Two power converters are clamped between a heat sink and this part, which cools their inner faces by fan. Datum: on the sink's face, midway between the converters; x away from the sink, z up.
- Converters 61 × 22.8, at z = ±12.7; a soft pad brings them level with the face.
- Their pins, at y = ±30.9, stand 3.4 proud in boards that cover y = ±16.2 to ±32.8. One side carries 400 V.
- Frame tabs lie at x = 9.3. M2.5 screws run from sink to tabs at y = ±36.5, z = -3.6 and 21.7. Two M2 screws come from the sink at (±35.3, -8.5).
- Fan 40 × 40 × 20, holes 32 square, centred at z = 6.9; air leaves downward. A foam pad under the frame shuts the fins' top end, and a web of the belly pan shuts their front below the fan.
- Leads: one 3 mm at (-26.4, -16.8); four 2.9 mm and a thermistor's 1.4 mm round (26.4, 13).
- Room: x to 41 with fan, z from -24 to 29.
- Heat: 44 W, shared with the sink. Air to 50 °C. 500 a year.

Fins, board covers and screw feet can all share one section along the air's path, so the part is sawn from a 6063 extrusion, 50.7 mm long, and only drilled and tapped.

A base 3 mm thick and 31.4 mm wide lies on the converters between the boards. Eight fins, 1 mm thick at a pitch of 3.15 mm, stand 13.5 mm above it: 8 × 2 × 13.5 × 50.7 = 10,950 mm² of side area.

On each side a 2 mm wing bridges a board at a height of 7.3 mm, which leaves 3.9 mm over the pins, with space for an insulating liner. The wing ends in a foot on the sink. The foot is 9.3 mm high, so the through screws squeeze solid metal between sink and frame tab. It is also the metal nearest to the pins, which are up to 1.5 mm thick: 33.2 - 30.9 - 0.75 = 1.55 mm. On the 400 V side the liner must therefore be a tray that covers the foot and the bay's inner wall as well as the wing.

Two ribs, 4.6 mm wide, lie exactly behind the fan's holes and take its M2.5 threads. Holes of 6 and 10 mm in the wings pass the leads, with room for rubber bushes.

The model, in CadQuery:

```python
"""Cooler. The brief's datum lies at x = -73.5, y = 0, z = 80.1 here; the axes point the same way."""

import cadquery as cq

SIDES = (1, -1)
CLEAR = {2: 2.4, 2.2: 2.6, 2.5: 2.9, 3: 3.4}
TAP_DEPTH = {2: 6.2, 2.5: 6.5, 3: 7}
TAIL_X = -73.5
SINK_Z = (51.5, 107.2)
SINK_SCREWS = [(s * 36.5, z) for z in (76.5, 101.8) for s in SIDES]
COOLER_SCREWS = [(s * 35.3, 71.6) for s in SIDES]
SINK_POCKET = (66.4, 49.4)
COOLER_Z, COOLER_HALF, COOLER_BASE, COOLER_X, DUCT_HALF = (56.5, SINK_Z[1]), 38.8, 3, -57, 21
COOLER_FINS, COOLER_PITCH, COOLER_FIN, COOLER_RIB, COOLER_WING = 8, 3.15, 1, 4.6, 2
FAN_Z = 87
FAN_HOLES = 32
BAY_Y = (15.7, SINK_POCKET[0] / 2)
WING_X = -66.2
INLET, INLET_HOLE, OUTLET, OUTLET_HOLE = (-26.4, 63.3), 6, (26.4, 93.15), 10
FLANGE_X = WING_X + COOLER_WING


def bars(places, d, x, depth):
    return cq.Workplane("YZ", origin=(x, 0, 0)).pushPoints(places).circle(d / 2).extrude(depth)


FAN_SCREWS = [(a * FAN_HOLES / 2, FAN_Z + b * FAN_HOLES / 2) for a in SIDES for b in SIDES]
COOLER_TAPS = ((COOLER_SCREWS, 2, TAIL_X, 7.2), (FAN_SCREWS, 2.5, COOLER_X, -TAP_DEPTH[2.5]))  # places, thread, the x of their face, and their depth along x


def cooler_extrusion():
    """The extrusion: a base with thin fins, and on each side a wing over a board's bay, with a foot on the sink and a rib that takes the fan's screws."""
    rib, (base, foot) = (FAN_HOLES - COOLER_RIB) / 2, BAY_Y
    height = COOLER_Z[1] - COOLER_Z[0]
    side = [
        (TAIL_X, base),
        (WING_X, base),
        (WING_X, foot),
        (TAIL_X, foot),
        (TAIL_X, COOLER_HALF),
        (FLANGE_X, COOLER_HALF),
        (FLANGE_X, DUCT_HALF),
        (COOLER_X, DUCT_HALF),
        (COOLER_X, DUCT_HALF - COOLER_FIN),
        (FLANGE_X, DUCT_HALF - COOLER_FIN),
        (FLANGE_X, rib + COOLER_RIB),
        (COOLER_X, rib + COOLER_RIB),
        (COOLER_X, rib),
        (TAIL_X + COOLER_BASE, rib),
    ]
    body = (
        cq.Workplane("XY", origin=(0, 0, COOLER_Z[0]))
        .polyline(side + [(x, -y) for x, y in reversed(side)])
        .close()
        .extrude(height)
    )
    fins = (
        cq.Workplane("XY", origin=((TAIL_X + COOLER_X) / 2, 0, COOLER_Z[0]))
        .rarray(1, COOLER_PITCH, 1, COOLER_FINS)
        .rect(COOLER_X - TAIL_X, COOLER_FIN)
        .extrude(height)
    )
    return body.union(fins)


cooler = cooler_extrusion()
for places, d in ((SINK_SCREWS, CLEAR[2.5]), ([INLET], INLET_HOLE), ([OUTLET], OUTLET_HOLE)):
    cooler = cooler.cut(bars(places, d, TAIL_X, FLANGE_X - TAIL_X))
for places, d, x, depth in COOLER_TAPS:
    cooler = cooler.cut(bars(places, d, x, depth))

result = cooler
```
